Between the first and second stages of a small gearbox, this part turns at 1,000 rpm on a fixed, hardened 3 mm pin and passes on up to 0.13 N m either way. An acetal wheel, 4 mm wide, is moulded round its lower end; from that end, a 47-tooth steel wheel of module 0.5 (20°, shift -0.4) at 14.5 mm centres meshes from 5.1 to 8.7 mm, with a reduction of 4.27. The case and a shim leave 10.2 mm of length on the pin, there is grease, and 200,000 are made a year.

Eleven teeth give the reduction, and a shift of +0.4 avoids undercut. That leaves 0.8 mm between the 3.04 mm bore and the tooth roots, too little to fill reliably with powder. I turn it from 16MnCr5 bar, hob it, case-harden it and finish the bore. The tips are shortened by 0.15 module, which leaves them a broader land to harden.

The hob runs the full 9.8 mm. At the lower end the teeth are then only stubs, turned down to 5.6 mm, and they key the acetal. At 0.13 N m they press on it with about 52 N over 13 mm², or 4 N/mm², which acetal stands. A groove round the stubs, 1.5 mm wide and 4.9 mm across, fills with plastic and locks the wheel endwise. So the joint needs no press fit, which would creep in acetal.

The model, in CadQuery:

```python
"""Second pinion. Turned down at one end; the stubs of its teeth and a groove round them key the wheel that is moulded on."""

from math import acos, cos, degrees, pi, radians, sin, tan
import cadquery as cq

RUN_PLAY = 0.04
STAGE_2 = (0.5, 11, 47)
PRESSURE_ANGLE, SHIFT = 20, 0.4  # pinions are shifted out and wheels in
BACKLASH = 0.03
TOPPING = 0.15  # modules off the tips of the hardened pinions, which leaves lands of half a module
WHEEL_1_W = 4
PINION_2_L, PINION_2_STUB_D = 9.8, 5.6
LOCK_D, LOCK_W = 4.9, 1.5  # groove round the stubs; the wheel is moulded into it
PIN_D = 3


def polar(r, angle):
    return r * cos(radians(angle)), r * sin(radians(angle))


def gear_outline(module, teeth, shift, backlash, topping):
    """Involute teeth, the first on +x."""
    alpha = radians(PRESSURE_ANGLE)
    pitch = module * teeth / 2
    base, tip, root = pitch * cos(alpha), pitch + module * (1 + shift - topping), pitch + module * (shift - 1.25)
    foot = root + module / 4

    def half(r):
        roll = acos(min(base / r, 1))
        return degrees((module * (pi / 2 + 2 * shift * tan(alpha)) - backlash) / (2 * pitch) + tan(alpha) - alpha - tan(roll) + roll)

    radii = [base + (tip - base) * (k / 4) ** 1.5 for k in range(5)]
    step = 360 / teeth
    outline = cq.Workplane("XY").moveTo(*polar(foot, -half(base)))
    for k in range(teeth):
        mid = 360 * k / teeth
        outline = (
            outline.lineTo(*polar(base, mid - half(base)))
            .spline([polar(r, mid - half(r)) for r in radii[1:]], includeCurrent=True)
            .threePointArc(polar(tip, mid), polar(tip, mid + half(tip)))
            .spline([polar(r, mid + half(r)) for r in radii[-2::-1]], includeCurrent=True)
            .lineTo(*polar(foot, mid + half(base)))
            .threePointArc(polar(root, mid + step / 2), polar(foot, mid + step - half(base)))
        )
    return outline.close()


def tip_r(module, teeth, shift, topping):
    return module * (teeth / 2 + 1 + shift - topping)


tip, bore, stub, lock = tip_r(*STAGE_2[:2], SHIFT, TOPPING), (PIN_D + RUN_PLAY) / 2, PINION_2_STUB_D / 2, LOCK_D / 2
z0, z1 = (WHEEL_1_W - LOCK_W) / 2, (WHEEL_1_W + LOCK_W) / 2

turned = (
    cq.Workplane("XZ")
    .polyline([
        (bore, 0.2), (bore + 0.2, 0), (stub, 0), (stub, z0), (lock, z0), (lock, z1), (stub, z1), (stub, WHEEL_1_W),
        (tip + 0.1, WHEEL_1_W), (tip + 0.1, PINION_2_L - 0.3), (tip - 0.2, PINION_2_L), (bore, PINION_2_L),
    ])
    .close()
    .revolve(360, (0, 0, 0), (0, 1, 0))
)

result = gear_outline(*STAGE_2[:2], SHIFT, BACKLASH, TOPPING).extrude(PINION_2_L).intersect(turned, clean=True)
```
